Where two links of a robot arm meet, eight countersunk screws enter from the side, round a groove. Something has to cover them.

- The groove is 11 mm wide, with its floor at Ø111. The metal beside it is Ø114 on one side and between Ø112 and Ø120 on the other.
- Screw heads and two pin ends lie just below the floor, which is otherwise smooth.
- The cover keeps grinding dust and spatter out of the screw sockets, and must not turn or creep out as the arm moves.
- A fitter pushes it aside by hand, without tools, onto metal of up to Ø120, and uses it again.
- It works close to a welding arc, in ultraviolet light and ozone.
- 1,500 a year.

A cover that a hand can push aside and that grips again by itself calls for a closed rubber ring. EPDM stands up to the ozone and ultraviolet light near an arc, which crack natural and nitrile rubber.

The section is a plain rectangle, so rings are cut to length from extruded tube and no mould is needed.

The bore is 106 mm against a floor of Ø111, so the band is stretched by 5 mm, or 5 %. A bore of 110.4 mm would stretch it by only 0.6 mm, or 0.5 %, and that would not hold it safely. The bore of an extruded tube of this size varies by about 1 mm, and rubber grows so much more than aluminium that 0.5 % is gone when both are 40 K warmer. The band could then turn and creep out. With the 106 mm bore, 3 % is left after both. At a modulus of about 3 MPa the band then pulls with 19 mm² x 3 MPa x 3 % = 1.7 N, which presses it on with 2π x 1.7 = 11 N all round, and it weighs less than 0.1 N. Pushed onto Ø120 it stretches by 13 %, which is easy by hand. It is cut 10.8 mm wide, and the stretch narrows it by 0.2 mm, which leaves 0.2 mm at each side of the groove. At 1.8 mm thick it fills the 1.5 mm groove on the Ø114 side and stands a little proud. Beside metal of Ø112 the groove is only 0.5 mm deep and the band stands 1.3 mm proud, so there it is mainly its grip that must keep it in.

The part in OpenSCAD (millimetres):

```openscad
// Large band.

$fn = 360;

// Rim and band at every joint between links
socket_l = 11;
band_t = 1.8;
band_bore = 106;  // the band is stretched by 5 % into its groove

eps = 0.01;

// As it is cut from the tube; the stretch onto its seat narrows it by 0.2.
module band() {
    translate([0, 0, 0.1])
        difference() {
            cylinder(h = socket_l - 0.2, d = band_bore + 2 * band_t);
            translate([0, 0, -eps])
                cylinder(h = socket_l - 0.2 + 2 * eps, d = band_bore);
        }
}

band();
```
